This body joins the upright leaf spring of a prosthetic foot to the leg. Datum: the centre of the dome's rim, with heights measured down along the leg's axis.

1. The leg's receiver sits on a dome of 25 mm spherical radius, 40.5 mm across.
2. A steel pyramid stands in the dome's top: collar 22.5 × 1.5 mm, stem 17.97 mm, 17 mm long overall below the collar's rim. A 5 × 30 mm dowel from behind locks it, 4.7 mm down.
3. The spring's flat face, with an insulating sheet on it, lies 16.5 mm behind the axis. Its top end, with a pad, is 1.5 mm down and carries the weight.
4. Two M8 bolts come from behind, 15.5 and 53.5 mm down, and reach 21 mm in.
5. At worst 2,065 N acts 147 mm ahead of the axis. The upper bolt then pulls with 7.5 kN, and the spring pries about a line near 61 mm down.
6. Wet outdoor use; aim for 100 g; 1,500 a year.

A 100 g body under this moment calls for a strong light alloy, so it is 7075-T6. The dome and socket are turned on one axis, then the back, front and window are milled, and the part is anodised.

The dome overhangs the flat back and forms the ledge on the spring's top end. Below it, scoops narrow the body to a 14 mm web on a 32 mm flange. A window between the bolts takes out about 16 g and leaves 2.5 mm of metal to each bolt hole.

Toe-off stretches the back face. The bolt holes are therefore smooth for the first 7 mm, and about 13 mm of thread engages behind that. The back's lower end curves away at 60 mm radius, so the spring rolls onto it instead of meeting an edge.

The socket is 18 mm H7, and a recess sinks the collar into the dome. I estimate 360 MPa at the upper hole's mouth against a yield of 500. Fatigue there is still to be tested.

The model, in CadQuery:

```python
"""Adapter."""

from math import sqrt
import cadquery as cq

BOLT_HOLE_D = 8.4  # ISO 273 fine, for the smooth start of the two M8 bolt holes
DOME_D, DOME_R = 40.5, 25  # seat of the standard four-screw pyramid receiver
COLLAR_D = 22.5
DOME_H = sqrt(DOME_R**2 - (COLLAR_D / 2) ** 2) - sqrt(DOME_R**2 - (DOME_D / 2) ** 2)
BARREL_START, BARREL_R, BARREL_END, BARREL_END_R = 11, 135, 64.5, 1.5
BACK = 16.5  # from the axis to the back face
LEDGE = 1.5  # the dome overhangs the spring's top end, and bears on it through the pad
FLANGE_T, FLANGE_WIDTH, FLANGE_TOP, FLANGE_END, FLANGE_BLEND_R = 4.5, 32, 2.5, 66.5, 3
ROLL_LENGTH, ROLL_R = 5, 60  # the back's lower end curves away, and the spring rolls onto it at toe-off
WEB_T, WEB_FILLET_R = 14, 5
SCOOP_R, SCOOP_DOWN = 25, 28
WINDOW_TOP, WINDOW_BOTTOM = 22, 47
WINDOW_REAR, WINDOW_FRONT_TOP, WINDOW_FRONT_BOTTOM = -11, 9.5, 2.5
WINDOW_REAR_R, WINDOW_FRONT_R, WINDOW_BOTTOM_R, WINDOW_EDGE_R = 4.5, 7.5, 6.5, 0.8
ADAPTER_BOLT_TOP, ADAPTER_BOLT_PITCH = 15.5, 38
ADAPTER_BOLTS_DOWN = (ADAPTER_BOLT_TOP, ADAPTER_BOLT_TOP + ADAPTER_BOLT_PITCH)
ADAPTER_TAP_DEPTH = 23.5
ADAPTER_DRILL_DEPTH = 26
PLAIN_DEPTH = 7  # the bolt holes are smooth so far: toe-off stretches the back, and the threads lie deeper
SOCKET_D, SOCKET_DEPTH, SOCKET_LEAD_IN = 18, 17.5, 0.8  # bored H7 for the pyramid's stem
RECESS_D = COLLAR_D + 0.2  # the collar lies in it, flush with the dome
LEAD_IN = 0.4
COLLAR_T = 1.5  # sunk in the dome; its top slopes inside the dome's sphere, so that the receiver tilts 7 degrees over it
PIN_D = 5
PIN_DOWN = 4.7
PIN_HOLE_DEPTH = 32.5
BOLT_D = 8
BOLT_CORE_D = 6.8
FAR = 100
BACK_FACE = cq.Plane(origin=(-BACK, 0, 0), xDir=(0, 0, -1), normal=(-1, 0, 0))  # on the adapter: x runs down, z out of the back


def barrel_profile():
    """Half section of the adapter's round body: dome, short cylinder and tapering barrel."""
    rim = DOME_D / 2
    dome_mid = (COLLAR_D / 2 + rim) / 2
    barrel_end_x = rim - BARREL_R + sqrt(BARREL_R**2 - (BARREL_END - BARREL_START) ** 2)
    return (
        cq.Workplane("XZ")
        .moveTo(COLLAR_D / 2, DOME_H)
        .threePointArc((dome_mid, sqrt(DOME_R**2 - dome_mid**2) - sqrt(DOME_R**2 - rim**2)), (rim, 0))
        .lineTo(rim, -BARREL_START)
        .tangentArcPoint((barrel_end_x, -BARREL_END), relative=False)
        .lineTo(0, -BARREL_END)
        .lineTo(0, DOME_H)
        .close()
    )


def window_outline():
    corners = [
        (WINDOW_REAR, -WINDOW_TOP),
        (WINDOW_REAR, -WINDOW_BOTTOM),
        (WINDOW_FRONT_BOTTOM, -WINDOW_BOTTOM),
        (WINDOW_FRONT_TOP, -WINDOW_TOP),
    ]
    return (
        cq.Sketch()
        .polygon(corners + corners[:1])
        .vertices("<Y")
        .fillet(WINDOW_BOTTOM_R)
        .reset()
        .vertices(">X")
        .fillet(WINDOW_FRONT_R)
        .reset()
        .vertices("<X and >Y")
        .fillet(WINDOW_REAR_R)
        .reset()
    )


def make_adapter():
    flange_front = FLANGE_T - BACK
    across = cq.Workplane("XZ", origin=(0, FAR, 0))
    body = barrel_profile().revolve(360, (0, 0, 0), (0, 1, 0)).edges("<Z").fillet(BARREL_END_R)

    # Seen from above: the flange's sides blend into the round body
    flange_top = (
        cq.Workplane("XY", origin=(0, 0, -FLANGE_TOP))
        .circle(DOME_D / 2)
        .extrude(FLANGE_TOP - BARREL_START)
        .moveTo(-DOME_D / 2, 0)
        .rect(DOME_D, FLANGE_WIDTH)
        .extrude(FLANGE_TOP - BARREL_START)
        .edges("|Z")
        .filter(lambda e: -BACK < e.Center().x < 0)
        .fillet(FLANGE_BLEND_R)
    )
    flange = (
        cq.Workplane("XY")
        .box(BACK, FLANGE_WIDTH, FLANGE_END - FLANGE_TOP, centered=(False, True, False))
        .translate((-BACK, 0, -FLANGE_END))
    )
    roll_end = (-BACK + ROLL_R - sqrt(ROLL_R**2 - (ROLL_LENGTH + 1) ** 2), -FLANGE_END - 1)
    behind = (
        across.moveTo(-BACK, -LEDGE)
        .lineTo(-BACK, ROLL_LENGTH - FLANGE_END)
        .tangentArcPoint(roll_end, relative=False)
        .lineTo(-FAR, roll_end[1])
        .lineTo(-FAR, -LEDGE)
        .close()
        .extrude(2 * FAR)
    )
    body = body.union(flange_top).union(flange).cut(behind)

    # Scoops on both sides; below them the body is cut down to a web on the flange
    scoops = (
        cq.Workplane("YZ", origin=(-FAR, 0, 0))
        .pushPoints([(side * (WEB_T / 2 + SCOOP_R), -SCOOP_DOWN) for side in (-1, 1)])
        .circle(SCOOP_R)
        .extrude(2 * FAR)
    )
    web_sides = (
        cq.Workplane("XY", origin=(0, 0, -SCOOP_DOWN))
        .pushPoints([(flange_front + FAR / 2, side * (WEB_T + FAR) / 2) for side in (-1, 1)])
        .rect(FAR, FAR)
        .extrude(-FAR)
        .edges("|Z")
        .fillet(WEB_FILLET_R)
    )
    below = (
        across.moveTo(flange_front + FAR / 2, -BARREL_END - FAR / 2)
        .rect(FAR, FAR)
        .extrude(2 * FAR)
        .edges("|Y")
        .fillet(WEB_FILLET_R)
    )
    window = across.placeSketch(window_outline()).extrude(2 * FAR)
    body = body.cut(scoops).cut(web_sides).cut(below).cut(window)
    body = (
        body.edges(
            cq.selectors.BoxSelector(
                (WINDOW_REAR - 0.3, -FAR, -WINDOW_BOTTOM - 0.3),
                (WINDOW_FRONT_TOP + 0.3, FAR, -WINDOW_TOP + 0.3),
                boundingbox=True,
            )
        )
        .filter(lambda e: abs(e.Center().y) > WEB_T / 4)
        .fillet(WINDOW_EDGE_R)
    )

    # Socket for the pyramid, threads for the two bolts, and the hole for the lock pin
    bolts = [(down, 0) for down in ADAPTER_BOLTS_DOWN]
    return (
        body.copyWorkplane(cq.Workplane("XY", origin=(0, 0, DOME_H)))
        .pushPoints([(0, 0)])
        .hole(RECESS_D, COLLAR_T)
        .copyWorkplane(cq.Workplane("XY", origin=(0, 0, DOME_H - COLLAR_T)))
        .pushPoints([(0, 0)])
        .cskHole(SOCKET_D, SOCKET_D + 2 * SOCKET_LEAD_IN, 90, SOCKET_DEPTH - COLLAR_T)
        .copyWorkplane(cq.Workplane(BACK_FACE))
        .pushPoints(bolts)
        .cskHole(BOLT_HOLE_D, BOLT_HOLE_D + 2 * LEAD_IN, 90, PLAIN_DEPTH)
        .pushPoints(bolts)
        .hole(BOLT_D, ADAPTER_TAP_DEPTH)
        .pushPoints(bolts)
        .hole(BOLT_CORE_D, ADAPTER_DRILL_DEPTH)
        .pushPoints([(PIN_DOWN, 0)])
        .cskHole(PIN_D, PIN_D + 2 * LEAD_IN, 90, PIN_HOLE_DEPTH)
    )


result = make_adapter()
```
